A levitated pump rotor is held lengthways by two ring magnets that pull on a disc at the shaft's lower end. Datum: a shoulder on the shaft; distances are downward.
- Shaft: 14.7 mm above the shoulder, 9.994 mm below it. A nut clamps the disc against the shoulder from below.
- A landing bearing's inner ring, 15 mm bore and 19.3 outside, ends 0.2 mm above the datum. The disc piece must strike it, and only it, if the rotor jumps up.
- Upper magnet: bore 21, pole face at 14 mm; poles from 21 to 30 and from 52 mm diameter outward. Gap 0.4 mm.
- The lower magnet is alike and can be set to suit the thickness.
- Walls round the disc: 62 mm.
- 35,000 rpm. 500 a year.

The piece has to be magnetic, strong at speed and hard where it lands. 42CrMo4 does all three: turned, its landing face induction-hardened, then ground and nickel-plated.

The disc is 60 mm across, which covers 4 mm of the outer pole and clears the walls by 1. It is 6 mm thick: flux crossing it at radius 15 finds 565 mm² of steel against 360 in the inner pole, so the disc isn't the bottleneck.

A hub, 19 mm across, rises 14.4 mm through the magnet's bore to the shaft's shoulder. It is wider than the 14.7 mm shaft, so its rim is the upward stop, and narrower than the 19.3 mm inner ring, so it touches nothing else.

The 10 mm bore slides on the shaft with 0.006 mm of play. At 35,000 rpm the stress at the bore is about 79 MPa, low for this steel.

The model, in CadQuery:

```python
"""Thrust disc. Z runs up from the disc's lower face; the datum, the shaft's shoulder, is at z = 20.4.

The constants YOKE_TOP, DISC_Z, PAIR_TOP and JOURNAL_Z (the shoulder) are heights from the top of the pump's base.
"""

import cadquery as cq

EDGE = 0.5
MAGNET_GAP = 0.4
LOWER_BEARING = (15, 28, 7)
END_FLOAT = 0.2
NIP = 0.2  # the landing bearings, two deep, stand this far above the upper magnet's top
YOKE_TOP = -8
UPPER_YOKE_H = 28
DISC_R = 30
DISC_T = 6
HUB_R = 9.5
DISC_Z = YOKE_TOP - UPPER_YOKE_H - MAGNET_GAP - DISC_T
PAIR_TOP = YOKE_TOP + NIP
JOURNAL_Z = PAIR_TOP - 2 * LOWER_BEARING[2] - END_FLOAT
STUB_R = 5

top = JOURNAL_Z - DISC_Z

disc = (  # its hub is the upward stop under the landing bearings
    cq.Workplane("XY")
    .circle(DISC_R)
    .extrude(DISC_T)
    .faces(">Z")
    .workplane()
    .circle(HUB_R)
    .extrude(top - DISC_T)
    .faces(">Z")
    .workplane()
    .hole(2 * STUB_R)
    .faces(">Z")
    .edges(cq.selectors.RadiusNthSelector(0))
    .chamfer(EDGE)
)

result = disc
```
